The feeding pawl of a ratchet shear must be kept pressed against the toothed blade. Design its spring, 60,000 a year.

Datum: the pawl's pin, x toward the lever's tip, y toward the handle, z = 0 in the middle; the lever is fixed in this frame. The pin is 4.9 mm thick, and 8 mm of it is free between the pawl's legs, z = -4 to 4. The lever offers a floor to press on at x = 33, y = -3.1, z = 3.1 mm.

The pawl's web joins the legs, from z = -6 to 6. At rest its rear outer edge lies at (4.1, 12.4), and its outer face runs from there at 155°. The spring must press on the web's rear edge, which is 2 mm thick, turning the pawl anticlockwise. During a stroke the pawl turns about 70° the other way, and a finger may fold it to 85°.

Moment: 12 N mm or more at rest, 60 at most when folded. Grease and pipe swarf are present.

The pin already offers a seat, so I wind a torsion spring round it, from 0.8 mm spring steel wire, blackened.

With 7.4 turns at 6.5 mm mean diameter the coil is about 7 mm long, which fits the 8 mm between the legs. The bore is 5.7 mm and still clears the pin when the coil tightens.

Including the legs' flex, the rate is about 0.44 N mm per degree. A preload of 36° gives some 16 N mm at rest. Folded by 85°, the spring gives 0.44 x 121 = 53 N mm, and the wire sees 32 x 53 / (π x 0.8³) = 1,050 MPa, which is safe for this wire.

One leg is 33 mm long and reaches the lever's floor, so its reaction there is small. The other is 12.3 mm long and rises behind the web. Its end bends forward over the web's outer face for 4.5 mm, so it cannot slip off as the pawl turns.

CAD program (CadQuery, mm):

```python
"""Drive pawl spring, drawn as fitted, wound up by its preload. Free, its wrap is 36 degrees less: 2612.

The origin lies on the coil's axis, level with the long leg. To bring the spring to the brief's datum,
turn it 89.1 degrees about Z, then 180 degrees about X, and move it to z = 3.1.
"""

from math import cos, radians, sin
import cadquery as cq

PAWL_SPRING = dict(wire=0.8, radius=3.25, wrap=2648, legs=(33, 12.3), hook=(180, 4.5))
COIL_GAP, HOOK_BEND = 0.04, 1.2


def polar(r, angle):
    return r * cos(radians(angle)), r * sin(radians(angle))


def torsion_spring(wire, radius, wrap, legs, hook):
    """Wound up the Z axis; the first leg arrives along +Y. hook: how far its bend is turned from the coil's, and its length."""
    pitch, out = wire + COIL_GAP, cq.Vector(*polar(1, wrap + 90))
    start = cq.Vector(radius, -legs[0], 0)

    coil = cq.Wire.makeHelix(pitch, pitch * wrap / 360, radius).Edges()[0]
    leg_end = coil.endPoint() + out * legs[1]
    inward, up = polar(1, hook[0])
    toward = cq.Vector(*polar(-inward, wrap), up)
    bend_end = leg_end + (out + toward) * (HOOK_BEND * wire)

    path = cq.Wire.assembleEdges([
        cq.Edge.makeLine(start, coil.startPoint()),
        coil,
        cq.Edge.makeLine(coil.endPoint(), leg_end),
        cq.Edge.makeTangentArc(leg_end, out, bend_end),
        cq.Edge.makeLine(bend_end, bend_end + toward * hook[1]),
    ])
    return (
        cq.Workplane("ZX", origin=start.toTuple())
        .circle(wire / 2)
        .sweep(path, transition="transformed")
    )


result = torsion_spring(**PAWL_SPRING)
```
